- Back half of a sealed wall-mounted radio sensor. It carries the unit and closes it against 0.1 bar of water; -20 to 60 °C; 30,000 a year.
- Datum: unit's centre on the wall; X right, Y up, Z outwards, mm.
- Cover: flat rim at Z 6.5, barrel outline 65 x 88. Its 1 wide tongue runs 2 inside the edge, and 3.3 round each case screw, down to Z 5.4. It presses a gasket 1.6 wide, 2.4 high.
- Case screws: 2.5 x 12, heads 4.8 x 2.1, from behind at X ±23.5, Y ±36.2; 8 of thread in the cover.
- Wall screws: ST2.9, heads 5.6 x 2.4, at X ±36.9; spacing up to 1 off. Caps 13 x 8.7, 3.6 deep, hide them.
- Bays for two cells, 18.5 x 50.5 upright: X ±9.6, Y 9.5, Z 12.75. One cell is fitted, at X 9.6.
- At the lower end, stay below Z 6.5 at X -8, 15 wide, for the cable gland's locknut, and below Z 12 at X 8, 9.4 wide, for the sensor collar.
- Label 40 x 28 behind.
- 100 N push on the front.

The base must seal and hang without bending. PC-ABS, injection moulded with a straight pull, suits the volume and the knocks.

The groove is 2 wide and 2.8 deep. With the tongue at Z 5.4 the gasket keeps 1.7 of its 2.4 mm, a 29% squeeze, and the rim is the hard stop.

Four screws leave long spans, so a lip inside the groove rises to Z 13 and stiffens the 2 mm floor. It drops to Z 6 and Z 11.5 at the two keep-outs, and to Z 9 beside the cells' upper ends.

Only a 0.5 mm pad under each ear touches the wall, so the wall screws clamp the ears and leave the floor alone. Slots 4 mm long give each screw 0.55 mm either way, 1.1 mm in all. The ears are hollow from behind to avoid thick plastic.

Two ribs cradle the cells with 0.2 mm play. The label lies in a 0.3 mm recess.

CAD program (FreeCAD, mm):

```python
"""Base."""

import FreeCAD as App
import Part
from FreeCAD import Vector
from math import acos, asin, atan2, cos, hypot, radians, sin, tan

WIDTH = 65
HEIGHT = 88
SIDE_R = 210
END_R = 160
CORNER_R = 15
RIM = 6.5  # height of the seam between base and cover
FLOOR = 2
STAND_OFF = 0.5  # only two pads under the ears touch the wall, so that the wall screws don't bend the base
FLOOR_Z = STAND_OFF + FLOOR
INNER_DRAFT = 1
RIB_DRAFT = 0.6
RIB, ROOT_R = 1.1, 0.6  # a rib at its tip; small blends
TRAY_R, TRAY_CORNER_R = FLOOR / 2, 1.25  # blends inside the base: floor to wall, and wall to wall beside the screws
SEAL_INSET, SEAL_ROUND_SCREW, SEAL_BEND = 2, 3.3, 2.5
GROOVE_W = 2
GROOVE_DEPTH = 2.8
LIP_W = 1.2
LIP_TOP = 13  # the inner lip rises into the cover, and keeps the base from bowing between the screws
LIP_AT_GLAND, LIP_AT_VENT, LIP_AT_CELLS, NOTCH_W, NOTCH_R = 6, 11.5, 9, 17, 6.2
SCREW_X = 23.5
SCREW_Y = 36.2
SCREW_HOLE = 2.7
SCREW_WELL = 5.2
SCREW_SEAT = 2.7
SCREWS = [(i * SCREW_X, j * SCREW_Y) for i in (-1, 1) for j in (-1, 1)]
EAR_SPAN, EAR_TIP_R, EAR_ANGLE, EAR_EDGE_R = 85.3, 11, 34, 0.4
EAR_PITCH, CAP_W = 73.8, 8.7  # leave a rim of 1 at the tips, which the melt can fill
CAP_L = 13
CAP_DEPTH = 3.6
EAR_SLOT_W, EAR_SLOT_L, EAR_WALL = 3.2, 4, 1.8  # the slots lie along the pitch, which may be 1.1 off
EARS = [(i * EAR_PITCH / 2, 0) for i in (-1, 1)]
GLAND_X = -8
CELL_D = 18.5
CELL_L = 50.5
BAY_X, BAY_Y, BAY_Z = 9.6, 9.5, 12.75
CRADLE_PITCH, CRADLE_W, CRADLE_TOP = 34, 40, 9.5
VENT_X = -GLAND_X
LABEL_W = 40
LABEL_L = 28
LABEL_Y = 12
LABEL_RECESS = 0.3
PATCH_R = 2


def meet(a, from_a, b, from_b):
    """The point at the given distances from a and b, to the left of the way from a to b."""
    dx, dy = b[0] - a[0], b[1] - a[1]
    d = hypot(dx, dy)
    turn = atan2(dy, dx) + acos((from_a**2 + d**2 - from_b**2) / (2 * from_a * d))
    return a[0] + from_a * cos(turn), a[1] + from_a * sin(turn)


# arcs of the outline at the seam: centre and radius
SIDE = (WIDTH / 2 - SIDE_R, 0, SIDE_R)
END = (0, HEIGHT / 2 - END_R, END_R)
CORNER = (*meet(SIDE, SIDE_R - CORNER_R, END, END_R - CORNER_R), CORNER_R)


def barrel(corner, inset):
    """A barrel of tangent arcs, given those of its upper right corner; hollow arcs have negative radii."""
    half = [SIDE, *corner, END] + [(-x, y, r) for x, y, r in reversed(corner)]
    arcs = half + [(-x, -y, r) for x, y, r in half]
    normals = [
        Vector(x2 - x1, y2 - y1, 0) * (1 / (r1 - r2))
        for (x1, y1, r1), (x2, y2, r2) in zip(arcs, arcs[1:] + arcs[:1])
    ]
    edges = []
    for i, (x, y, r) in enumerate(arcs):
        first, last = normals[i - 1], normals[i]
        points = [Vector(x, y, 0) + n * (r - inset) for n in (first, (first + last).normalize(), last)]
        edges.append(Part.Arc(*points).toShape())
    return Part.Wire(edges)


def outline(inset=0):
    """The case's barrel outline at the seam."""
    return barrel([CORNER], inset)


def round_screws(inset, screw_r, bend):
    """The corner arcs of a line that lies so far within the outline, but passes round the screws."""
    screw = (SCREW_X, SCREW_Y, inset - screw_r)
    bend_r = inset + bend
    from_corner, from_screw = CORNER_R - bend_r, screw_r + bend
    before = (*meet(screw, from_screw, CORNER, from_corner), bend_r)
    after = (*meet(CORNER, from_corner, screw, from_screw), bend_r)
    return [CORNER, before, screw, after, CORNER]


def seal_line(inward=0):
    """The gasket's centre line, or a parallel to it that lies so much further in."""
    return barrel(round_screws(SEAL_INSET, SEAL_ROUND_SCREW, SEAL_BEND), SEAL_INSET + inward)


def drafted(plan, inset, start, end, angle):
    """The prism of plan(inset) from one height to another, narrowing by the draft angle."""
    wires = [
        plan(inset + abs(z - start) * tan(radians(angle))).translated(Vector(0, 0, z))
        for z in (start, end)
    ]
    return Part.makeLoft(wires, True, True)


def rectangle(width, length):
    """The plan of a rectangle, for drafted()."""

    def plan(inset):
        x, y = width / 2 - inset, length / 2 - inset
        return Part.makePolygon(
            [Vector(-x, -y, 0), Vector(x, -y, 0), Vector(x, y, 0), Vector(-x, y, 0), Vector(-x, -y, 0)]
        )

    return plan


def slot(length, width):
    """The plan of a slot along x."""
    x, r = (length - width) / 2, width / 2
    curves = [
        Part.Arc(Vector(x, -r, 0), Vector(x + r, 0, 0), Vector(x, r, 0)),
        Part.LineSegment(Vector(x, r, 0), Vector(-x, r, 0)),
        Part.Arc(Vector(-x, r, 0), Vector(-x - r, 0, 0), Vector(-x, -r, 0)),
        Part.LineSegment(Vector(-x, -r, 0), Vector(x, -r, 0)),
    ]
    return Part.Wire([c.toShape() for c in curves])


def saddles(tip, root, play):
    """Two ribs across both bays, from the height of their tips to that of their roots, hollowed for the cells."""
    rib = drafted(rectangle(CRADLE_W, RIB), 0, tip, root, -RIB_DRAFT)
    ribs = rib.translated(Vector(0, BAY_Y - CRADLE_PITCH / 2, 0)).fuse(
        rib.translated(Vector(0, BAY_Y + CRADLE_PITCH / 2, 0))
    )
    for x in (-BAY_X, BAY_X):
        cell = Part.makeCylinder(
            CELL_D / 2 + play, CELL_L, Vector(x, BAY_Y - CELL_L / 2, BAY_Z), Vector(0, 1, 0)
        )
        ribs = ribs.cut(cell)
    return ribs


def ear_plan(inset=0):
    """Both ears: a rhombus with round tips, most of which lies within the base."""
    slope = radians(EAR_ANGLE)
    tip_r = EAR_TIP_R - inset
    centre = EAR_SPAN / 2 - EAR_TIP_R
    apex = centre + tip_r / cos(slope)
    root = WIDTH / 2 - 4
    half = (apex - root) / tan(slope)
    x, y = centre + tip_r * cos(slope), tip_r * sin(slope)
    right = Part.Arc(Vector(x, -y, 0), Vector(centre + tip_r, 0, 0), Vector(x, y, 0)).toShape()
    upper = Part.makePolygon(
        [Vector(x, y, 0), Vector(root, half, 0), Vector(-root, half, 0), Vector(-x, y, 0)]
    )
    left = Part.Arc(Vector(-x, y, 0), Vector(-centre - tip_r, 0, 0), Vector(-x, -y, 0)).toShape()
    lower = Part.makePolygon(
        [Vector(-x, -y, 0), Vector(-root, -half, 0), Vector(root, -half, 0), Vector(x, -y, 0)]
    )
    return Part.Wire([right, *upper.Edges, left, *lower.Edges])


def ear_core(inset=0):
    """The hollow in the upper half of the right ear."""
    slope = radians(EAR_ANGLE)
    inset += ROOT_R  # the centres of the round corners lie so much further in
    tip_r = EAR_TIP_R - EAR_WALL - inset
    centre = EAR_SPAN / 2 - EAR_TIP_R
    y = CAP_L / 2 + RIB + inset
    side_r = SIDE_R + ROOT_R / 2 + inset
    low = asin(y / side_r)
    high = slope - acos(((centre - SIDE[0]) * cos(slope) + tip_r) / side_r)
    to_low, to_middle, to_high = [Vector(cos(a), sin(a), 0) for a in (low, (low + high) / 2, high)]
    side = Vector(SIDE[0], 0, 0)
    down, out = Vector(0, -1, 0), Vector(cos(slope), sin(slope), 0)

    def blend(point, first, last):
        return Part.Arc(*[point + n * ROOT_R for n in (first, (first + last).normalize(), last)])

    tip = blend(Vector(centre + (tip_r - y * sin(slope)) / cos(slope), y, 0), down, out)
    top = blend(side + to_high * side_r, out, to_high * -1)
    bottom = blend(side + to_low * side_r, to_low * -1, down)
    curves = [
        tip,
        Part.LineSegment(tip.EndPoint, top.StartPoint),
        top,
        Part.Arc(top.EndPoint, side + to_middle * (side_r - ROOT_R), bottom.StartPoint),
        bottom,
        Part.LineSegment(bottom.EndPoint, tip.StartPoint),
    ]
    return Part.Wire([c.toShape() for c in curves])


def back_hollows():
    """What is sunk into the base from behind: screw wells and holes, and the cored ears."""
    core = drafted(ear_core, 0, 0, RIM - FLOOR, INNER_DRAFT)
    cores = core.fuse(core.mirror(Vector(0, 0, 0), Vector(0, 1, 0)))
    hollows = cores.fuse(cores.mirror(Vector(0, 0, 0), Vector(1, 0, 0)))
    for x, y in SCREWS:
        well = Part.makeCylinder(SCREW_WELL / 2, SCREW_SEAT, Vector(x, y, 0))
        hole = Part.makeCone(
            SCREW_HOLE / 2 + RIM * tan(radians(INNER_DRAFT)), SCREW_HOLE / 2, RIM, Vector(x, y, 0)
        )
        hollows = hollows.fuse(well.fuse(hole))
    return hollows


def tray_plan(inset=0):
    """The room inside the base's inner lip."""
    inward = GROOVE_W / 2 + LIP_W
    corner = round_screws(SEAL_INSET + inward, SEAL_ROUND_SCREW + inward, TRAY_CORNER_R)
    return barrel(corner, SEAL_INSET + inward + inset)


def cap_plan(inset=0):
    """The pocket for a wall screw's head and its cap."""
    return slot(CAP_L - 2 * inset, CAP_W - 2 * inset).rotated(Vector(0, 0, 0), Vector(0, 0, 1), 90)


base = drafted(ear_plan, 0, STAND_OFF, RIM, INNER_DRAFT)
base = base.makeFillet(EAR_EDGE_R, max(base.Faces, key=lambda f: f.CenterOfMass.z).Edges)
base = base.fuse(drafted(outline, 0, RIM, STAND_OFF, -INNER_DRAFT)).removeSplitter()
base = base.makeFillet(ROOT_R, min(base.Faces, key=lambda f: f.CenterOfMass.z).Edges)
pad = Part.Face(cap_plan()).extrude(Vector(0, 0, STAND_OFF))
for x, y in EARS:
    base = base.fuse(pad.translated(Vector(x, y, 0)))  # pads
base = base.cut(drafted(seal_line, -GROOVE_W / 2, RIM, RIM - GROOVE_DEPTH, RIB_DRAFT))  # gasket groove
base = base.fuse(drafted(seal_line, GROOVE_W / 2, RIM - GROOVE_DEPTH, LIP_TOP, RIB_DRAFT))  # inner lip
for x, height in ((GLAND_X, LIP_AT_GLAND), (VENT_X, LIP_AT_VENT)):  # lowered under the locknut and the sensor collar
    notch = drafted(rectangle(NOTCH_W, 2 * SEAL_INSET), 0, height, height + LIP_TOP, -INNER_DRAFT)
    base = base.cut(notch.translated(Vector(x, 2 * SEAL_INSET - HEIGHT / 2, 0)))
for x in (-SCREW_X, SCREW_X):  # and round the upper screws, where it passes the cells' shoulders
    notch = Part.makeCone(
        NOTCH_R, NOTCH_R + LIP_TOP * tan(radians(INNER_DRAFT)), LIP_TOP, Vector(x, SCREW_Y, LIP_AT_CELLS)
    )
    base = base.cut(notch)
base = base.cut(drafted(tray_plan, 0, LIP_TOP, FLOOR_Z, INNER_DRAFT))  # tray
base = base.makeFillet(TRAY_R, [e for e in base.Edges if abs(e.CenterOfMass.z - FLOOR_Z) < 0.01])
pocket = drafted(cap_plan, 0, RIM, RIM - CAP_DEPTH, RIB_DRAFT)  # pockets for the wall screws' heads and the caps
for x, y in EARS:
    base = base.cut(pocket.translated(Vector(x, y, 0)))
base = base.fuse(saddles(CRADLE_TOP, FLOOR_Z, 0.2))
base = base.cut(back_hollows())
ear_slot = Part.Face(slot(EAR_SLOT_L, EAR_SLOT_W)).extrude(Vector(0, 0, RIM))
for x, y in EARS:
    base = base.cut(ear_slot.translated(Vector(x, y, 0)))
label = Part.makeBox(
    LABEL_W + 1,
    LABEL_L + 1,
    LABEL_RECESS,
    Vector(-(LABEL_W + 1) / 2, LABEL_Y - (LABEL_L + 1) / 2, STAND_OFF),
)
label = label.makeFillet(PATCH_R + 0.5, [e for e in label.Edges if e.BoundBox.ZLength > LABEL_RECESS / 2])
base = base.cut(label)

result = base
Part.show(result)
```
